Each air cylinder in a parcel sorter needs an identity mark that depot staff can read on the port side.

- The body offers a flat strip 9.6 mm wide beside the ports. It meets a 45° bevel 5.7 mm wide, and the edge between them has a 0.4 mm radius.
- The marked area must be at least 20 x 12 mm in total.
- It must not overhang the outer edge of either surface, where hands and tools would lift it.
- It meets grease, paper dust and -10 to 60 °C, and carries no load.
- It goes on by hand after the leak test, on hard anodised aluminium.
- 5,000 are needed a year.

Neither surface is 12 mm wide, so the mark has to fold over the edge between them. Self-adhesive PET film, 0.1 mm thick, bends round the 0.4 mm radius and resists grease. A steel-rule die cuts it as a plain rectangle.

The film covers 9 mm of the flat and 5 mm of the bevel, and is 22 mm long. That gives 22 x 14 mm for the mark. Blank film would tell depot staff nothing, so the identity is printed in black on white film before it is cut, by thermal transfer with a resin ribbon, which stands up to grease. The print has no shape of its own, so the model shows only the film. It stops about 0.6 mm short of each outer edge, so there is no overhang to catch. The film comes flat, with no fold to line it up by. So a thin line is printed with the identity, along the film's full length and 5 mm from one long edge. Laid on the body's edge, it shows where the fold goes, and the hand has that 0.6 mm to spare either way.

The model, in CadQuery:

```python
"""Label. Printed film that folds over the bevel; its origin is at the fold."""

from math import cos, radians, tan
import cadquery as cq

DIE_RADIUS = 0.4  # of the body's extruded edge, which the film folds over
LABEL_LENGTH = 22
LABEL_TOP, LABEL_BEVEL = 9, 5  # its width on the shoulder and on the bevel
LABEL_FILM = 0.1  # white PET; the identity and the fold line are printed on it before it is cut

down = LABEL_BEVEL * cos(radians(45))
bend = DIE_RADIUS * tan(radians(45 / 2))  # from the fold to where the film lies flat
bend_down = bend * cos(radians(45))
film = LABEL_FILM * cos(radians(45))  # the film's thickness along x and y on the bevel

label = (
    cq.Workplane("XY")
    .moveTo(LABEL_TOP, 0)
    .lineTo(bend, 0)
    .tangentArcPoint((-bend_down, -bend_down), relative=False)
    .lineTo(-down, -down)
    .lineTo(-down - film, -down + film)
    .lineTo(-bend_down - film, -bend_down + film)
    .tangentArcPoint((bend, LABEL_FILM), relative=False)
    .lineTo(LABEL_TOP, LABEL_FILM)
    .close()
    .extrude(LABEL_LENGTH)
)

result = label
```
